One a year, for salt spray and sun. It carries the driving end of a beach gantry. Millimetres: x from the beam's axis, y inward from the outer face, z up from the sand.

- Beam: 50 square, axis z 75, end at y 10, level M5 bolts at y 32 and 52. The leads of the far end's two motors come up, plugs and all, through a 20 mm notch in its top at y 18.
- Two 8 mm axles at x ±55, z 51, each in two 608 bearings with a 12 mm spacer tube between, y 0 to 60.4. Each drum presses up with 40 N at y −100.
- A NEMA 17 motor 99.2 above each axle drives it by a belt outside; the belts need tensioning.
- Carriage motor: NEMA 17, shaft down, y 127, flange z 151.5. Belt pull 62 N along y.
- Controller board on top: M3 at x −71.5 and 32.5, y 13 and 91. Its heat must escape.
- M4 screws at z 182: battery holder x 83, y 26 and 40; control pod x −83, y 26 and 80.
- The holder fills the corner beyond x 59, y 51, z 104.

Many bores and faces must line up, and only one is made, so it is a single ASA print. It stands on its outer face, which puts the bearing seats and the beam's socket upright.

- **Bearings:** a 30 mm boss, 60 mm long, holds each pair 53 mm apart. From the drum alone, the outer one carries 40 × (103 + 53) / 53 = 118 N, or 0.8 MPa on its 22 × 7 mm seat. A 6 mm web ties the bosses to the column round the beam.
- **Motors:** they sit behind a 6 mm plate. Upright slots give ±8 mm for tensioning the belts.
- **Shelf:** 8 mm thick on two 4 mm gussets, because the belt pulls 65 mm beyond the column.
- **Hood:** 4 mm walls. Its 4 mm vents lie on a staggered 13 mm grid, so four of them also take the board's inserts.
- **Sides:** pads thicken the wall to 6 mm at the M4 inserts. One corner of the hood is cut away for the battery holder.

The part in build123d (millimetres):

```python
"""Control housing. The carriage's motor stands on the shelf, and a corner of the hood is cut away for the battery holder."""

import math
from build123d import *

MOTOR_PITCH = 31
MOTOR_PILOT = 22
MOTOR_PILOT_H = 2
MOTOR_HOLES = [(x * MOTOR_PITCH / 2, y * MOTOR_PITCH / 2) for x in (-1, 1) for y in (-1, 1)]
BELT_PITCH = 2
SMALL_TEETH, LARGE_TEETH, SHORT_BELT_L = 20, 60, 280
SMALL_R, LARGE_R = (teeth * BELT_PITCH / math.tau for teeth in (SMALL_TEETH, LARGE_TEETH))
B608 = (8, 12.5, 22, 7)
CLEAR = {2: 2.4, 3: 3.4, 4: 4.5, 5: 5.5, 6: 6.6}
INSERT_D = {3: 4, 4: 5}
LEAD_IN = 0.6
BEAM_S, BEAM_L, BEAM_Z = 50, 2000, 75
BEAM_START = 10  # from a housing's outer face
SPAN = BEAM_L + 2 * BEAM_START
CROSS_BOLT_YS, SPOT_D, SPOT_DEPTH = (32, 52), 11, 1  # cross bolts and the seats of their washers
WIRE_Y, WIRE_HOLE_D = 18, 20  # open notch in the tube's top, which passes the motor leads with their plugs
DRUM_D = 102
AXLE_X = 55
AXLE_Z = DRUM_D / 2
RING_D = 12
STRAIGHTS = SHORT_BELT_L - math.pi * (SMALL_R + LARGE_R)
CENTRES = (STRAIGHTS + math.sqrt(STRAIGHTS**2 - 8 * (LARGE_R - SMALL_R) ** 2)) / 4
MOTOR_Z = AXLE_Z + CENTRES
HOUSING_W, HOUSING_TOP, HOUSING_WAIST, PLATE_T, WALL, HOOD_L = 166, 197, 140, 6, 4, 103
SIDE_PROFILE = [(HOOD_L, HOUSING_TOP), (HOOD_L, 188), (90, 175), (90, 156), (46, 143), (24, 126), (24, AXLE_Z)]
BOSS_D, BOSS_L, BOSS_WEB = 30, 60, 6
BOSS_BORE, SEAT_PRESS = RING_D + 1, 0.08
SOCKET_S, SOCKET_L, COLUMN_W = BEAM_S + 0.4, 62, 62
COLUMN_FOOT = BEAM_Z - COLUMN_W / 2
SHELF_TOP, SHELF_T, SHELF_L, SHELF_AXIS, GUSSET_FOOT, GUSSET_END = 151.5, 8, 150, 127, 119, 125
SHELF_UNDER = SHELF_TOP - SHELF_T
MOTOR_NOSE = [(COLUMN_W / 2, 132), (21, SHELF_L)]
MOTOR_TRAVEL, SHAFT_SLOT, PILOT_RECESS_D, PILOT_RECESS_H = 16, 10, MOTOR_PILOT + 0.4, MOTOR_PILOT_H + 0.2
SEAM_Z, SEAM_L, SEAM_DEPTH = 154, 70, 0.3
VENT_D, VENT_PITCH, VENT_ROWS, VENT_COLUMNS = 4, 13, 7, 12
VENTS = [((column - (VENT_COLUMNS - 2 + row % 2) / 2) * VENT_PITCH, row * VENT_PITCH) for row in range(1, VENT_ROWS + 1) for column in range(VENT_COLUMNS - 1 + row % 2)]
SIDE_HOLE_YS, SIDE_HOLE_Z = (26, 80), 182
SIDE_PAD_D, SIDE_INSERT_L = 11, 6
# the holder's middle in the gantry's frame, where x runs the other way and y starts at the far end's outer face
HOLDER_X = -77
HOLDER_Y = 1936
HOLDER_Z = 104
HOLDER_W = 36
HOLDER_L = 66
HOLDER_H = 96
HOLDER_HOLE_YS = (26, 40)
UP = (Align.CENTER, Align.CENTER, Align.MIN)
DOWN = (Align.CENTER, Align.CENTER, Align.MAX)
X, Y, Z = Vector(1, 0, 0), Vector(0, 1, 0), Vector(0, 0, 1)


def at(origin, z_dir, x_dir=None):
    return Location(Plane(origin, x_dir=x_dir, z_dir=z_dir))


def across(y):
    """The upright plane at y, drawn in x and z. Its normal is -y."""
    return Plane.XZ.offset(-y)


def mirrored(points):
    """A closed outline from its right half."""
    return [*points, *[(-u, v) for u, v in reversed(points)]]


def gable(width, start, end):
    """An opening that runs from start to end and then to a point, so that its roof prints."""
    return [(-width / 2, start), (width / 2, start), (width / 2, end), (0, end + width / 2), (-width / 2, end)]


def housing_body(nose, vented=lambda x, y: True):
    """The housing's body: motor plate, perforated hood, beam socket, belt shelf and two bearing bosses."""
    half, boss_r, column = HOUSING_W / 2, BOSS_D / 2, COLUMN_W / 2
    axles = [(-AXLE_X, AXLE_Z), (AXLE_X, AXLE_Z)]
    motors = [(-AXLE_X, MOTOR_Z), (AXLE_X, MOTOR_Z)]
    flank = [(half, HOUSING_TOP), (half, HOUSING_WAIST), (AXLE_X + boss_r, AXLE_Z)]
    with BuildPart() as housing:
        # hood and side walls
        with BuildSketch(across(0)):
            Polygon(*mirrored(flank[::-1]), align=None)
            Polygon(*mirrored([(x - WALL, min(z, HOUSING_TOP - WALL)) for x, z in flank[::-1]]), align=None, mode=Mode.SUBTRACT)
        extrude(amount=HOOD_L, dir=Y)
        with BuildSketch(Plane.YZ):
            Polygon((0, AXLE_Z), *SIDE_PROFILE[::-1], (0, HOUSING_TOP), align=None)
        extrude(amount=half, both=True, mode=Mode.INTERSECT)
        # motor plate
        with BuildSketch(across(0)):
            Polygon(*mirrored([(column, COLUMN_FOOT), (AXLE_X - 5, AXLE_Z - boss_r + 1), *flank[::-1]]), align=None)
        extrude(amount=PLATE_T, dir=Y)
        # a fine seam crosses it between the motors
        with BuildSketch(Plane.YZ):
            Polygon((0, SEAM_Z - SEAM_DEPTH), (SEAM_DEPTH, SEAM_Z), (0, SEAM_Z + SEAM_DEPTH), align=None)
        extrude(amount=SEAM_L / 2, both=True, mode=Mode.SUBTRACT)
        # bearing bosses, webbed to the column
        with BuildSketch(across(0)):
            with Locations(*axles):
                Circle(boss_r)
            with Locations((0, AXLE_Z)):
                Rectangle(2 * AXLE_X, BOSS_WEB)
        extrude(amount=BOSS_L, dir=Y)
        # column, and the shelf on two gussets
        with Locations((0, SOCKET_L / 2, COLUMN_FOOT)):
            Box(COLUMN_W, SOCKET_L, SHELF_TOP - COLUMN_FOOT, align=UP)
        with BuildSketch(Plane.XY.offset(SHELF_UNDER)):
            Polygon(*mirrored([(column, SOCKET_L), *nose]), align=None)
        extrude(amount=SHELF_T)
        with BuildSketch(*[Plane.YZ.offset(side * (column - WALL / 2)) for side in (-1, 1)]):
            Polygon((SOCKET_L, GUSSET_FOOT), (GUSSET_END, SHELF_UNDER), (SOCKET_L, SHELF_UNDER), align=None)
        extrude(amount=WALL / 2, both=True)
        # the column is hollow above the socket
        with BuildSketch(Plane.XY.offset(SHELF_TOP)):
            Polygon(*mirrored([(column - WALL, PLATE_T), (column - WALL, SOCKET_L - column + 2), (2, SOCKET_L - WALL)]), align=None)
        extrude(amount=BEAM_Z + column - SHELF_TOP, mode=Mode.SUBTRACT)
        # socket for the 50 mm square tube
        with BuildSketch(across(BEAM_START)):
            with Locations((0, BEAM_Z)):
                Rectangle(SOCKET_S, SOCKET_S)
        extrude(amount=SOCKET_L, dir=Y, mode=Mode.SUBTRACT)
        mouth = housing.faces().filter_by(Axis.Y).filter_by_position(Axis.Y, SOCKET_L - 0.1, SOCKET_L + 0.1)[0]
        chamfer(mouth.inner_wires()[0].edges(), 1)
        with Locations(*[at((0, y, BEAM_Z), X) for y in CROSS_BOLT_YS]):
            Cylinder(CLEAR[5] / 2, COLUMN_W, mode=Mode.SUBTRACT)
        with Locations(*[at((side * column, y, BEAM_Z), side * X) for y in CROSS_BOLT_YS for side in (-1, 1)]):
            Cylinder(SPOT_D / 2, SPOT_DEPTH, align=DOWN, mode=Mode.SUBTRACT)
        # window in the socket's roof, over the beam's notch
        with BuildSketch(Plane.XY.offset(BEAM_Z)):
            Polygon(*gable(WIRE_HOLE_D, BEAM_START, 2 * WIRE_Y - BEAM_START), align=None)
        extrude(amount=column, mode=Mode.SUBTRACT)
        # press seats for 608 bearings; the bore between them centres the spacer tube
        seat_r, seat_l = (B608[2] - SEAT_PRESS) / 2, B608[3]
        seat = [(0, 0), (seat_r + LEAD_IN, 0), (seat_r, LEAD_IN), (seat_r, seat_l), (BOSS_BORE / 2, seat_l)]
        for x, z in axles:
            with BuildSketch(Plane.XY.offset(z)):
                with Locations((x, 0)):
                    Polygon(*seat, *[(r, BOSS_L - y) for r, y in reversed(seat)], align=None)
            revolve(axis=Axis((x, 0, z), Y), mode=Mode.SUBTRACT)
            # a tapered hexagon leaves six ledges for the outer ring, which print as short bridges
            for y, way in ((seat_l, Y), (BOSS_L - seat_l, -Y)):
                with BuildSketch(Plane((x, y, z), X, way)):
                    RegularPolygon(seat_r + 0.1, 6)
                extrude(amount=seat_r - BOSS_BORE / 2, taper=45, mode=Mode.SUBTRACT)
        # NEMA 17 faces in slots, which tension the drum belts
        with BuildSketch(across(0)):
            with Locations(*motors):
                SlotCenterToCenter(MOTOR_TRAVEL, SHAFT_SLOT, rotation=90)
                with Locations(*MOTOR_HOLES):
                    SlotCenterToCenter(MOTOR_TRAVEL, CLEAR[3], rotation=90)
        extrude(amount=PLATE_T, dir=Y, mode=Mode.SUBTRACT)
        with BuildSketch(across(PLATE_T)):
            with Locations(*motors):
                SlotCenterToCenter(MOTOR_TRAVEL, PILOT_RECESS_D, rotation=90)
        extrude(amount=PILOT_RECESS_H, mode=Mode.SUBTRACT)
        # staggered vents, four of which also take the board's inserts
        with BuildSketch(Plane.XY.offset(HOUSING_TOP)):
            with Locations(*[spot for spot in VENTS if vented(*spot)]):
                Circle(VENT_D / 2)
        extrude(amount=-WALL, mode=Mode.SUBTRACT)
        with Locations(*[at((0, y, SIDE_HOLE_Z), X) for y in SIDE_HOLE_YS]):
            Cylinder(INSERT_D[4] / 2, HOUSING_W, mode=Mode.SUBTRACT)
    return housing.part


notch_x, notch_y = -HOLDER_X - HOLDER_W / 2 - 0.3, SPAN - HOLDER_Y - HOLDER_L / 2 - 0.3
pad_h = SIDE_INSERT_L - WALL
with BuildPart() as housing:
    add(housing_body(MOTOR_NOSE, lambda x, y: x < notch_x - VENT_D or y < notch_y - VENT_D))
    # NEMA 17 face on the shelf; the pilot's recess runs to a point, so that it prints
    with BuildSketch(Plane((0, SHELF_AXIS, SHELF_TOP), X, Z)):
        Circle(SHAFT_SLOT / 2)
        with Locations(*MOTOR_HOLES):
            Circle(CLEAR[3] / 2)
    extrude(amount=-SHELF_T, mode=Mode.SUBTRACT)
    with BuildSketch(Plane((0, SHELF_AXIS, SHELF_TOP), X, Z)):
        Circle(PILOT_RECESS_D / 2)
        Rectangle(PILOT_RECESS_D / 2, PILOT_RECESS_D / 2, rotation=45, align=Align.MIN)
    extrude(amount=-PILOT_RECESS_H, mode=Mode.SUBTRACT)
    with Locations((notch_x, notch_y, HOLDER_Z)):
        Box(HOLDER_W, HOOD_L, HOLDER_H, align=Align.MIN, mode=Mode.SUBTRACT)
    # pads for the inserts of holder and pod
    with Locations(*[at((side * HOUSING_W / 2, y, SIDE_HOLE_Z), side * X) for side, ys in ((1, HOLDER_HOLE_YS), (-1, SIDE_HOLE_YS)) for y in ys]):
        Cylinder(SIDE_PAD_D / 2, WALL, align=DOWN)
        with Locations((0, 0, -WALL)):
            Cone(SIDE_PAD_D / 2, SIDE_PAD_D / 2 + pad_h, pad_h, align=DOWN)
        Cylinder(INSERT_D[4] / 2, SIDE_INSERT_L, align=DOWN, mode=Mode.SUBTRACT)

result = housing.part
```
